Each of two equipment housings has a removable rear cover of about 4 kg, held at top and bottom by one of these parts, so a year's build takes 160. The cover's inner face stands 2 behind the rear edges of the housing's roof and floor, which are 2 mm sheet, and its M4 screws, two at each end and 44 apart, sit 18 from the inner face of roof or floor. The screws are driven from the rear with no access behind them, the cover must lie flat, and a fan begins 58 below the roof's inner face; each part bears about 20 N.

The screws need a fixed thread behind the cover, at right angles to the sheet that can carry it. An angle does that: 304 sheet, 2 thick, laser-cut and folded once, with a face of 70 x 28 against the cover and a flange 24 deep along the roof or floor.

Beyond the bend, 20 of the flange lie flat for spot welds. The bracket stands 2 proud of the housing's edge, so the cover rests on it.

A sheet of 2 holds under three turns of M4, and nobody can hold a nut behind it. Two rivet nuts give the thread instead. Their seats are countersunk, so the heads are flush and the cover lies flat.

The length of 70 leaves 13 beyond each nut's axis. At 28 high, the bracket ends 30 short of the fan. It is symmetrical, so the same piece turned over serves at the bottom.

The model, in FreeCAD:

```python
"""Cover bracket, as it sits under the roof: z = 0 lies against the cover, +z points into the housing and +y up. The origin is the middle of the 70 x 28 face."""

import math

import FreeCAD as App
import Part
from FreeCAD import Vector

RIVET_NUT = {4: (6, 8.3, 11), 5: (7, 10, 12), 6: (9, 12, 14)}  # countersunk rivet nuts: hole, head, length as set
SHEET = 2  # inside bend radius: one thickness
BRACKET = (70, 28, 24)
BRACKET_HOLES = 44


def rivet_nut_seat(shape, d, x, y):
    """Cuts a hole through the sheet, countersunk from z = 0."""
    hole, head, _ = RIVET_NUT[d]
    size = (head - hole) / 2
    bore = Part.makeCylinder(hole / 2, SHEET, Vector(x, y, 0))
    lead_in = Part.makeCone(head / 2, hole / 2, size, Vector(x, y, 0))
    return shape.cut(bore).cut(lead_in)


def fold(width, height, depth, sheet=SHEET):
    """A sheet with its outer face on z = 0 and a flange toward +z along its +y edge."""
    outer = 2 * sheet
    edge = height / 2
    flat = edge - outer
    diagonal = math.sqrt(0.5)

    def point(y, z):
        return Vector(-width / 2, y, z)

    def bend(radius):
        return Part.Arc(
            point(flat, outer - radius),
            point(flat + radius * diagonal, outer - radius * diagonal),
            point(flat + radius, outer),
        ).toShape()

    section = Part.Wire([
        Part.makeLine(point(-edge, 0), point(flat, 0)),
        bend(outer),
        Part.makeLine(point(edge, outer), point(edge, depth)),
        Part.makeLine(point(edge, depth), point(edge - sheet, depth)),
        Part.makeLine(point(edge - sheet, depth), point(edge - sheet, outer)),
        bend(sheet),
        Part.makeLine(point(flat, sheet), point(-edge, sheet)),
        Part.makeLine(point(-edge, sheet), point(-edge, 0)),
    ])
    return Part.Face(section).extrude(Vector(width, 0, 0))


bracket = fold(*BRACKET)
for i in (-1, 1):
    bracket = rivet_nut_seat(bracket, 4, i * BRACKET_HOLES / 2, -4)

result = bracket
Part.show(result)
```
